Needed: the platform at the front of a child's self-built wooden toy car, 50,000 a year. It carries the battery holder and the foot of an upright that holds a solar panel.

Lengths are from the centre of the battery holder, heights from the rail tops.
- It rests on two rails, each 10 mm wide, with outer faces 65 mm apart.
- The holder has a flat base, 58 mm across the car and 32 mm along it.
- The upright is a 5 mm round dowel, its ends rounded by 0.3 mm, on the centreline, 23 mm behind the holder's centre.
- A wall hit puts 8 N on the panel, 69 mm up, along the car.
- A child's hand presses down with 50 N.
- Room: 66 mm wide between the front wheels, and from 25 mm ahead to 39 mm behind.
- The builder has a table and wood glue, and no way to clamp the upright.

The upright's foot is the hard part. With its rounded end, it bears on 3.7 mm of a 4 mm plate, and its moment about the middle of that depth is 8 x 67.1 = 537 N mm. Carried by the wood alone, that is 6 x 537 / (5 x 3.7²) = 47 MPa at the wall of the hole, so glue must share it. The hole is therefore 5.05 mm, for a thin glue line, and goes right through: on a flat table the dowel stops flush and stands while the glue sets.

Plywood suits this better than a solid board, as its crossed plies resist splitting from the hole. The hole's edge is 5.5 mm from the rear edge.

Under the hand, the 45 mm span between the rails sees 563 N mm, about 5 MPa across the line of the hole.

The plate is 65 mm wide, flush with the rails, and 48 mm long, enough for holder and dowel. It is cut from a ripped strip, and the one hole is drilled in a jig.

The part in FreeCAD (millimetres):

```python
"""Deck. The origin is the middle of its underside, 7 mm behind the centre of the battery holder and level with the rail tops; +x points to the rear."""

import FreeCAD as App
import Part
from FreeCAD import Vector

FRAME_W = 65  # over the rails; also the width of the deck
DECK_L = 48
DECK_T = 4
MAST_HOLE_D = 5.05  # in the deck: a thin glue line over its whole depth, with a fillet of glue on top
MAST_OFFSET = 16  # behind the middle of the deck

deck = Part.makeBox(DECK_L, FRAME_W, DECK_T, Vector(-DECK_L / 2, -FRAME_W / 2, 0))
mast_hole = Part.makeCylinder(MAST_HOLE_D / 2, DECK_T + 2, Vector(MAST_OFFSET, 0, -1))
deck = deck.cut(mast_hole)

result = deck
Part.show(result)
```
